A carriage runs along a tilted solar module. If its sensor fails at the left end, this part meets a fixed stop beside the module's lower edge.

Datum: the underside of the carriage's lower beam, on its slot's centreline, at the striking face. Measure down, right and downhill.

- The beam is 20 wide, with a slot for M4 nuts. The striking face must be adjustable along it.
- The stop is a 2 mm edge, 45 to 47 down and 0 to 25 downhill. It pushes to the right with up to 40 N.
- The module's frame begins 4 uphill, with its top 54.5 down. Don't touch it.
- A gearbox lies 7 to the left of the striking face, and a bearing block 40 to the right. A 3 mm pin stands in the slot, its middle 35.5 to the right.
- Wet, outdoors; 40 a year.

The stop lies well below the beam and mostly downhill of it, so the part is a foot under the slot with a blade hanging from it. One piece of 3 mm 5052, laser-cut and bent once, gives both.

The foot is 20 mm wide like the beam and 36 mm long, inside the 40 mm available. Two M4 screws, 16 and 29 mm from the face, go into slot nuts, so the finger slides to its setting and is then clamped. The right nut goes in with its short end to the right, 4 mm beyond its screw. That is 1 mm short of the pin, so the finger can move only 1 mm to the right of its place, but almost 7 mm to the left.

The blade slants 12 mm downhill on its way down. Its tip lies 2 to 22 mm downhill and 52 mm down, so it meets about 22 mm of the stop's 25 mm edge and ends 2.5 mm above the level of the frame's top.

The worst section is the foot at the first screw hole: 40 x 44.5 = 1,780 N mm on 15.5 x 3² / 6 = 23 mm³, or 77 MPa. That is well under half the yield of 5052-H32.

CAD program (build123d, mm):

```python
"""Stop finger. Hangs under the lower beam, which it meets on z = 0; its face is y = 0. Here z points down, x downhill and y to the left.
Its slot nuts set it to meet its stop at the moment when the carriage's upper edge meets another."""

from build123d import *

BEAM = 20
BEAM_Y = 180
BEAM_Z = 66  # its middle
BEAM_UNDER = BEAM_Z - BEAM / 2
PLATE = 3
PLATE_R = 4
M4_CLEAR = 4.5
FINGER_X, FINGER_Y, FINGER_Z, FINGER_SCREW_X = -147, -202, 4, (-131, -118)  # its face, the corner of its tip, and its screws
LOW = (Align.CENTER, Align.CENTER, Align.MIN)
DOWNHILL = (0, -1, 0)  # so named on the module; in this part's own axes it is to the right


def bent_section(*corners):
    """The section of a bent sheet in the YZ plane, from (y, z, radius) corners."""
    with BuildSketch(Plane.YZ) as section:
        Polygon(*[corner[:2] for corner in corners], align=None)
        for y, z, r in corners:
            if r:
                fillet(section.vertices().sort_by_distance((y, z, 0))[0], r)
    return section.sketch


half, out, tip, foot = BEAM / 2, -FINGER_Y - BEAM_Y, BEAM_UNDER - FINGER_Z, FINGER_X - FINGER_SCREW_X[1] - 7
t, r = PLATE, PLATE_R
with BuildPart() as finger:
    extrude(bent_section((foot, 0, 0), (0, 0, r + t), (0, 2 * (r + t), 0), (-t, 2 * (r + t), 0), (-t, t, r), (foot, t, 0)), half, both=True)
    fillet(finger.edges().filter_by(Axis.Z).group_by(Axis.Y)[0], 2)
    with BuildSketch(Plane.XZ) as blade:
        Polygon((-half, 2 * (r + t)), (half, 2 * (r + t)), (out, tip - 12), (out, tip), (out - BEAM, tip), align=None)
        fillet(blade.vertices().group_by(Axis.Y)[-1], 2)
    extrude(amount=t, dir=DOWNHILL)
    with Locations(*[(0, FINGER_X - x, 0) for x in FINGER_SCREW_X]):
        Cylinder(M4_CLEAR / 2, t, align=LOW, mode=Mode.SUBTRACT)

result = finger.part
```
